- Two of these carry a small bearing plate (a cock) behind the bridge of a dial indicator's movement. 20,000 a year.
- Datum: rear face of the bridge, which is 1 mm brass with a 1.98 mm hole, countersunk at 90 degrees to 2.8 mm on its front face.
- The cock's near face must stand 5.4 mm behind the datum. It is 1 mm thick, with a 2.5 mm locating hole, and is held by an M1.6 x 3 screw with a 3.2 mm head. It must come off for service.
- A wheel turns 0.4 mm in front of the bridge and passes over the pillar, so nothing may stand proud there.
- Worst load: about 75 N sideways at the cock's mid-thickness, 5.9 mm from the datum, when the gear train overruns at a stop.
- The pillar is never removed from the bridge.

The sideways load tries to tip the pillar out of thin sheet: 75 × 5.9 = 440 N mm. If the shoulder, 3.5 mm across, tips about its edge, the 2 mm neck is pulled with 440 / 1.75 = 250 N, or 80 MPa. I don't want that to rest on a press fit 1 mm long, so the neck is pressed in and then riveted into the countersink. The program shows it riveted. It is turned with a straight neck, 2 mm across and 1.2 long; the 0.2 beyond the sheet fills the countersink. The 2.8 mm head finishes flush, under the wheel.

Riveting settles the material: brass C260, which spreads without cracking, rather than a leaded free-cutting grade. The pillar is turned from bar.

At the other end a 2.47 mm spigot centres the cock. It is 0.9 long, 0.1 less than the cock's thickness, so the screw clamps the cock and not the spigot. The M1.6 thread is 3.45 deep for the 2.9 mm of screw that enters it.

The part in CadQuery (millimetres):

```python
"""Cock pillar, shown as riveted; its neck is turned straight and 1.2 long."""

import cadquery as cq

RUN = 0.03
SCREW_D = 1.6
SCREW_PITCH = 0.35
SHEET = 1
BRIDGE_Z = 3.2
RACK_COCK_Z = -3.2
JEWEL_D = 2
PILLAR_D, PILLAR_SPIGOT_D, PILLAR_SPIGOT_L, PILLAR_TAPPED = 3.5, 2.5, 0.9, 3.45
RIVET_D = 2.8  # the head, riveted flush into the bridge
RACK_COCK_TOP = RACK_COCK_Z + SHEET
COCK_PILLAR_L = BRIDGE_Z - RACK_COCK_TOP


def tapped_hole(d, pitch, depth):
    """A blind thread and its tapping drill, down from z = 0."""
    return (
        cq.Workplane("XY")
        .circle(d / 2)
        .extrude(-depth)
        .faces("<Z")
        .workplane()
        .circle((d - pitch) / 2)
        .extrude(2 * pitch)
    )


def pillar(length, tail=SHEET):
    """Its shoulder is at z = 0, on the bridge's rear face, and z runs rearward; the tapped end, above, centres the cock."""
    hole = tapped_hole(SCREW_D, SCREW_PITCH, PILLAR_TAPPED)
    return (
        cq.Workplane("XY")
        .circle(PILLAR_D / 2)
        .extrude(length)
        .faces(">Z")
        .workplane()
        .circle((PILLAR_SPIGOT_D - RUN) / 2)
        .extrude(PILLAR_SPIGOT_L)
        .faces("<Z")
        .workplane()
        .circle(JEWEL_D / 2)
        .extrude(tail)
        .cut(hole.translate((0, 0, length + PILLAR_SPIGOT_L)))
    )


rivet = cq.Workplane(
    obj=cq.Solid.makeCone(
        RIVET_D / 2, JEWEL_D / 2, (RIVET_D - JEWEL_D) / 2, pnt=cq.Vector(0, 0, -SHEET)
    )
)

result = pillar(COCK_PILLAR_L).union(rivet)
```
